- Holds one front caster of a low cart-carrying robot above an opening in its base plate.
- Datum: the caster's swivel axis and the base plate's top face.
- Caster: flange 90 mm square and 10 thick, its corners rounded to a radius of 10 mm, so that at 119 mm across them it passes the opening; its top 58 mm above the base; four M8 screws on a 70 mm square, put in from below so that it can be changed with the shells on.
- The wheel sweeps a radius of 59 mm, through a round opening of 124 mm.
- Inboard, a welded side beam of 6 mm steel has its face 66 mm from the axis.
- Room: 75 mm to the rear (a driver tray) and 75 mm outboard (a shell bracket).
- Load: 4 kN upward with the load forward and the brakes on. The wheel trails by 20 mm, to any side.
- Dry indoor use. 600 a year.

The caster needs a stiff roof over an opening, with free room for the wheel. A U of 6 mm S355 does that in one piece: laser-cut, bent twice and welded to the base and the side beam. Its legs stand 126 mm apart, just outside the 124 mm opening and clear of the 118 mm that the wheel sweeps. It is 128 mm wide, from the beam's face to 62 mm outboard.

With the wheel trailing toward one leg, the flange presses on the roof near one screw row with 2 + 4 x 20 / 70 = 3.1 kN. At 31 mm from the leg's middle, on 112 x 6 mm beside the holes, that gives about 145 MPa against a yield of 355.

The holes are tapped M8 through the roof. A 16 mm screw then fills the 10 mm flange and all 6 mm of thread, and no nut has to be held from above. The inside bends of 9 mm stay clear of the flange. Drilling follows bending, in a jig, so that the pattern sits true to the legs.

The part in build123d (millimetres):

```python
"""Caster seat."""

import math
from build123d import *

DOWN = (0, 0, -1)
RIGHT = (1, 0, 0)
BACK = (0, 1, 0)
CORNERS = ((1, -1), (-1, -1), (1, 1), (-1, 1))  # front right, front left, rear right, rear left
ON_Z = (Align.CENTER, Align.CENTER, Align.MIN)


def four(x, y, centre=(0, 0)):
    return [(centre[0] + sx * x, centre[1] + sy * y) for sx, sy in CORNERS]


FLOOR = 30
PLATE = 6
BEAM_X = 150
CASTER_X = 222
CASTER_H = 88
CASTER_HOLES = 35
CASTER_SCREWS = four(CASTER_HOLES, CASTER_HOLES)  # they go in from below, so a caster is changed with the shells on
SEAT_HALF = 63
SEAT_W = 128
SEAT_BEND = 9


def outline(points):
    """A face within corners (x, y), or (x, y, radius) where they are round."""
    runs = []
    for before, here, after in zip([points[-1], *points], points, [*points[1:], points[0]]):
        p = Vector(*here[:2])
        u, v = (Vector(*before[:2]) - p).normalized(), (Vector(*after[:2]) - p).normalized()
        r, half = (*here, 0)[2], math.radians(u.get_angle(v)) / 2
        runs.append([p + u * r / math.tan(half), p + (u + v).normalized() * (r / math.sin(half) - r), p + v * r / math.tan(half)] if r else [p])
    edges = []
    for run, following in zip(runs, [*runs[1:], runs[0]]):
        edges += [Edge.make_three_point_arc(*run)] if len(run) == 3 else []
        edges += [Edge.make_line(run[-1], following[0])] if (run[-1] - following[0]).length > 1e-6 else []
    face = Face(Wire(edges))
    return face if face.normal_at().Z > 0 else -face


def strip(path, thickness):
    """The section of bent sheet, which lies to the left of a path of (x, y) or (x, y, inside radius)."""
    ways = [(Vector(*b[:2]) - Vector(*a[:2])).normalized() for a, b in zip(path, path[1:])]
    near, far = [], []
    for here, a, b in zip(path, [ways[0], *ways], [*ways, ways[-1]]):
        over = Vector(*here[:2]) + Vector(-a.Y - b.Y, a.X + b.X) * (thickness / (1 + a.dot(b)))
        r, turns_left = (*here, 0)[2], a.cross(b).Z > 0
        near.append((*here[:2], r and r + thickness * turns_left))
        far.append((over.X, over.Y, r and r + thickness * (not turns_left)))
    return outline(near + far[::-1])


def aim(at, way, across=None):
    """The place at a point whose z axis runs that way."""
    return Plane(origin=at, z_dir=way, x_dir=across or (BACK if way[0] else RIGHT)).location


def drill(spots, d, depth, way=DOWN, point=0):
    """Holes from the spots, that way, in the piece being built; a blind one ends in a point of that angle."""
    with Locations(*[aim(spot, way) for spot in spots]):
        Cylinder(d / 2, depth, align=ON_Z, mode=Mode.SUBTRACT)
        if point:
            with Locations((0, 0, depth)):
                Cone(d / 2, 0, d / 2 / math.tan(math.radians(point / 2)), align=ON_Z, mode=Mode.SUBTRACT)


def at_z(spots, z):
    return [(x, y, z) for x, y in spots]


high = CASTER_H - FLOOR
with BuildPart() as part:
    with BuildSketch(Plane.YZ.offset(BEAM_X + PLATE - CASTER_X)):
        add(strip([(-SEAT_HALF, 0), (-SEAT_HALF, high, SEAT_BEND), (SEAT_HALF, high, SEAT_BEND), (SEAT_HALF, 0)], PLATE))
    extrude(amount=SEAT_W)
    drill(at_z(CASTER_SCREWS, high + PLATE), 8, PLATE)

result = part.part
```
